Link two crossed ball guides in a needle manipulator. Datum: x 0 and y 0 on the hand rod's axis, z 0 at the middle of the first guide's block.

That block moves along y. Its face is at x 27, looking to +x. It is 20 high and 28.9 long, with M3 threads at y ±5, z ±7.5. The second guide's rail runs along x: 9 wide, 75 long, centred at x 74.5, y 0, with its seat at z 1 and screws at x 44.5, 64.5, 84.5 and 104.5.

Room ends at z −11, y ±19.5 and x 120. The carrier above leaves z 12 up to x 34.

The carrier hangs on a block at x 92 and is pushed up at x 0 with as much as 8 N. A spring's preload depends on the rail's height over the first block. Needle movements are under 1 mm. 60 instruments a year.

Any yield here shows at the needle, so both guides sit on one piece of 6061-T6, milled as a tee on its side and anodised. An upright wall, 5.5 thick, takes the first block. A plate, 5 thick and 28 wide, takes the rail.

The worst bending is near the carrier's block: 8 N × 92 = 740 N mm. On the plate's section, less a screw hole, that is about 7 MPa.

Height matters for the spring, and clearance holes alone would leave it to chance. So the wall has a lip, 1.2 high, that hooks 1.5 over the block's top edge. The plate hangs on it while the screws are tightened. The lip's top is at z 11.2, under the carrier.

A 1 mm ledge along one side of the rail's seat sets the rail square to the first guide. The rail's M3 threads go right through the plate.

The model, in CadQuery:

```python
"""Slide plate. Rides front to back on the first guide's block, and carries the second guide's rail. Here z 0 is the plate's underside, 4 below the brief's z 0."""

import cadquery as cq

SIDES = (-1, 1)
LEDGE = 1.5  # a reference edge that a rail or its block is pushed against
M3_CLEARANCE = 3.4
MINI_RAIL_W = 9
MINI_PITCH = 20
MINI_H = 10
MINI_BLOCK_W = 20
MINI_LEDGE = 1
MINI_HOLES = [(i * 5, j * 7.5) for i in SIDES for j in SIDES]
LIFT_RIGHT = 17
CROSS_RAIL_Z, SLIDE_LEFT, SLIDE_WALL, SLIDE_HALF, SLIDE_Z, SLIDE_T = 194, LIFT_RIGHT + MINI_H, 5.5, 14, 190, 5
NEEDLE_RAIL_X = 74.5
NEEDLE_RAIL_L = 75
SLIDE_LIP = 1.2  # the slide plate hangs on its block by a lip, which sets the rail's height over that block


def rail_holes(length, pitch):
    count = int((length - 10) // pitch) + 1
    return [(k - (count - 1) / 2) * pitch for k in range(count)]


CROSS_BLOCK_SCREWS = [(u, CROSS_RAIL_Z + v) for u, v in MINI_HOLES]
NEEDLE_RAIL_SCREWS = [(NEEDLE_RAIL_X + x, 0) for x in rail_holes(NEEDLE_RAIL_L, MINI_PITCH)]

low, top, end = CROSS_RAIL_Z - MINI_BLOCK_W / 2 - SLIDE_Z, CROSS_RAIL_Z + MINI_BLOCK_W / 2 - SLIDE_Z, NEEDLE_RAIL_X + NEEDLE_RAIL_L / 2
wall_right = SLIDE_LEFT + SLIDE_WALL

# wall, lip and plate
plate = (
    cq.Workplane("XZ")
    .polyline([
        (SLIDE_LEFT, low),
        (wall_right, low),
        (wall_right, 0),
        (end, 0),
        (end, SLIDE_T),
        (wall_right, SLIDE_T),
        (wall_right, top + SLIDE_LIP),
        (SLIDE_LEFT - LEDGE, top + SLIDE_LIP),
        (SLIDE_LEFT - LEDGE, top),
        (SLIDE_LEFT, top),
    ])
    .close()
    .extrude(SLIDE_HALF, both=True)
)

# ledge for the needle rail
ledge = (
    cq.Workplane("XY")
    .box(NEEDLE_RAIL_L, SLIDE_HALF - MINI_RAIL_W / 2, MINI_LEDGE, centered=False)
    .translate((end - NEEDLE_RAIL_L, MINI_RAIL_W / 2, SLIDE_T))
)
plate = plate.union(ledge)

# screws into the cross block
block_holes = (
    cq.Workplane("YZ", origin=(SLIDE_LEFT, 0, 0))
    .pushPoints([(y, z - SLIDE_Z) for y, z in CROSS_BLOCK_SCREWS])
    .circle(M3_CLEARANCE / 2)
    .extrude(SLIDE_WALL)
)

# screws of the needle rail
rail_screw_holes = (
    cq.Workplane("XY")
    .pushPoints(NEEDLE_RAIL_SCREWS)
    .circle(3 / 2)
    .extrude(SLIDE_T)
)

result = plate.cut(block_holes).cut(rail_screw_holes)
```
